A servo motor's front bearing sits in a hub that faces the belt. A cap must keep dust and splashes off it. Lengths count from the motor's mounting face.
- Hub: 40 mm outside, 32 mm bore, front face 2 mm ahead.
- Groove in that bore: 33.3 mm across, from 0.9 mm ahead to 0.4 mm behind.
- A circlip in the bore begins 1.8 mm behind.
- The hub stands in a ring-shaped pocket, 63 mm across at its floor 5 mm behind and 63.5 mm at the mounting face. Dirt must stay out of this pocket too.
- Shaft: 12 mm, up to 4000 rpm; no drag on it.
- A pulley hub begins 5 mm ahead. The mounting plate has a 50 mm opening, and its back is relieved to 70 mm across for 3.5 mm.
- Fitted by hand from the front, without screws or glue.
- 10,000 a year.

Fitting by hand into a plain groove calls for a soft part, so the cap is injection moulded in TPE with walls of about 1.5 mm. Its skirt is 32.5 mm across in the 32 mm bore and grips all round. A bead of 33.1 mm snaps into the 33.3 mm groove. The skirt stops 1 mm behind the mounting face, 0.8 mm short of the circlip.

The front is 44 mm across, which covers the hub and leaves 3 mm to the plate's opening. It stands 3.5 mm ahead, so 1.5 mm remains to the pulley. Behind the plate the cap widens to a 63.8 mm brim that closes the pocket. A 62 mm brim would leave a gap of about 0.6 mm all round, which finer dirt and water pass. At 63.8 mm its soft edge presses about 0.3 mm into the pocket's wall, and as neither turns, nothing rubs. One side of the brim is pushed in last, so that the air behind it gets out.

The shaft hole is 12.6 mm. That 0.3 mm gap avoids drag and wear at 4000 rpm, but it is a baffle and no contact seal, so protection from dust and splashes has to be tested.

The model, in CadQuery:

```python
"""Dust cap. z = 0 is the hub's front face, 2 mm ahead of the mounting face; +z runs into the motor."""

import cadquery as cq

HUB_Z = -2
POCKET_R = 31.5
CAP_D, CAP_WALL, CAP_SKIRT, CAP_GRIP = 44, 1.5, 3, 0.5
CAP_BEAD = 0.3
CAP_GROOVE_Z = 0.4
FRONT_BEARING = (12, 32, 10)
BORE_CLIP = (33.7, 1.3, 1.2)  # DIN 472 32: groove diameter, groove width, thickness


def outline(*corners):
    """A closed outline; a third number rounds that corner."""
    points = [c[:2] for c in corners]
    sketch = cq.Sketch().polygon(points + points[:1])
    for c in corners:
        if len(c) == 3:
            corner = cq.selectors.NearestToPointSelector((*c[:2], 0))
            sketch = sketch.reset().vertices(corner).fillet(c[2])
    return sketch.reset()


def section(*corners):
    """Half a section (radius, z) to revolve."""
    return cq.Workplane("XZ").placeSketch(outline(*corners))


crown, hole, skirt, brim = CAP_D / 2, FRONT_BEARING[0] / 2 + 0.3, (FRONT_BEARING[1] + CAP_GRIP) / 2, POCKET_R + 0.4  # the brim presses on the pocket's wall
low, catch = CAP_SKIRT + CAP_WALL, CAP_GROOVE_Z - BORE_CLIP[1] - HUB_Z
cap = section((hole, -CAP_WALL), (crown - 0.1, -CAP_WALL, 1), (crown, CAP_SKIRT, 0.5), (brim - 0.05, CAP_SKIRT), (brim, low),
              (crown - CAP_WALL + 0.1, low, 1), (crown - CAP_WALL, 0), (skirt, 0),
              (skirt, catch), (skirt + CAP_BEAD, catch + 0.2), (skirt + CAP_BEAD, catch + 0.7), (skirt - 0.4, CAP_SKIRT),
              (skirt - CAP_WALL + 0.1, CAP_SKIRT), (skirt - CAP_WALL, 0, 0.5), (hole, 0)).revolve(360, (0, 0, 0), (0, 1, 0))

result = cap
```
